The fan for a bubble-blowing toy. It has to push a soap film out of a 9 mm ring, which takes about 22 Pa, with a small motor that runs at 7,700 rpm and gives 0.5 mN m.

Heights are from the motor's front face.
- Shaft: 2 mm, knurled, ending at 10 mm. The motor's nose ends at 1.7 mm.
- Fan chamber: from 1.6 to 11.4 mm at the shaft. Its floor and roof are drafted: toward the duct and away from it, each closes in by 0.17 mm at 14 mm from the shaft. Its nearest side wall is 15.3 mm from the shaft's axis.
- Air enters from above through an 18 mm round hole and leaves sideways through a duct.

The air carries soap mist. The fan must stay on its shaft for the toy's life without glue. One per toy, 100,000 toys a year.

Pressure comes from tip speed, so I use nearly all the radius there is. At 28 mm across, the fan clears the wall by 1.3 mm. Its tips run at π × 0.028 × 128 = 11.3 m/s, whose dynamic pressure is 77 Pa. That leaves room for losses above the 22 Pa needed.

Eight straight radial blades stand on a 1.1 mm disc. They start 6 mm from the axis, inside the inlet's 9 mm radius, so they catch the air as it enters. They are 1.1 mm thick at the foot and thin slightly upward, which lets the tool open along the shaft with no slides.

The fan is 8.5 mm high and sits 2.3 mm above the motor's face, with 0.6 mm free over the nose and at least 0.4 mm under the drafted roof. The hub is 7.5 mm high, for a long grip in a 1.95 mm bore. That bore stays stretched for years in soap mist, which cracks some plastics under stress, so the fan is moulded in PP.

The model, in build123d:

```python
"""Impeller. z = 0 is the underside of its disc, 2.3 mm above the motor's front face; the blades point up."""

import math
from build123d import *

DRAFT = 0.7
PRESSED = 1.95
HUB = 4.4
LEAD_IN = 0.3
IMPELLER_D = 28
IMPELLER_H = 8.5
BLADES = 8


def cut(*solids):
    add(list(solids), mode=Mode.SUBTRACT)


def post(d, z0, z1, at=(0, 0), draft=DRAFT):
    """A round feature, d across at z0, that narrows toward z1 (a negative draft widens it)."""
    plane, h = Plane((*at, z0), x_dir=(1, 0, 0), z_dir=(0, 0, math.copysign(1, z1 - z0))), abs(z1 - z0)
    return Solid.make_cone(d / 2, d / 2 - h * math.tan(math.radians(draft)), h, plane) if draft else Solid.make_cylinder(d / 2, h, plane)


def pin(d, z0, z1, at=(0, 0)):
    return post(d, z0, z1, at, 0)


def bore(d, mouth, bottom, at=(0, 0), draft=0, through=False):
    """A hole with a lead-in at its mouth; one that goes through has another at its far end."""
    r, h = d / 2, abs(bottom - mouth)
    far = [(r, h - LEAD_IN), (r + LEAD_IN, h)] if through else [(r - (h - LEAD_IN) * math.tan(math.radians(draft)), h)]
    profile = [(0, 0), (r + LEAD_IN, 0), (r, LEAD_IN), *far, (0, h)]
    return Pos(*at, 0) * turned([(x, mouth + math.copysign(z, bottom - mouth), 0) for x, z in profile])


def outline(corners):
    """A face from its corners (x, y, radius)."""
    points = [Vector(x, y) for x, y, _ in corners]
    ends, edges = [], []
    for k, (*_, r) in enumerate(corners):
        here = points[k]
        before, after = (points[k - 1] - here).normalized(), (points[(k + 1) % len(points)] - here).normalized()
        half = math.radians(before.get_angle(after)) / 2
        ends.append((here + before * (r / math.tan(half)), here + after * (r / math.tan(half))))
        if r:
            edges.append(Edge.make_three_point_arc(ends[k][0], here + (before + after).normalized() * (r / math.sin(half) - r), ends[k][1]))
    return Face(Wire(edges + [Edge.make_line(ends[k - 1][1], ends[k][0]) for k in range(len(ends))]))


def rect(x0, x1, y0, y1, r=0):
    return outline([(x0, y0, r), (x1, y0, r), (x1, y1, r), (x0, y1, r)])


def grown(face, by):
    return Face(face.outer_wire().offset_2d(by, kind=Kind.INTERSECTION)) if by else face


def block(face, z0, z1, draft=DRAFT):
    """A face at z0, extruded to z1; it narrows on the way (a negative draft widens it)."""
    if draft < 0:
        return block(grown(face, -abs(z1 - z0) * math.tan(math.radians(draft))), z1, z0, -draft)
    face = face.moved(Pos(0, 0, z0))
    face = face if face.normal_at().Z * (z1 - z0) > 0 else -face
    return Solid.extrude_taper(face, (0, 0, z1 - z0), draft) if draft else Solid.extrude(face, (0, 0, z1 - z0))


def turned(corners):
    """A profile of (radius, z, corner radius), revolved about z."""
    return Solid.revolve(Plane.XZ * outline(corners), 360, Axis.Z)


with BuildPart() as p:
    add([pin(IMPELLER_D, 0, 1.1), post(HUB + 0.4, 0, IMPELLER_H - 1)])
    with PolarLocations(0, BLADES):
        add(block(rect(6, IMPELLER_D / 2 - 0.1, -0.55, 0.55), 1.1, IMPELLER_H))
    cut(bore(PRESSED, 0, IMPELLER_H - 1, through=True))

result = p.part
```
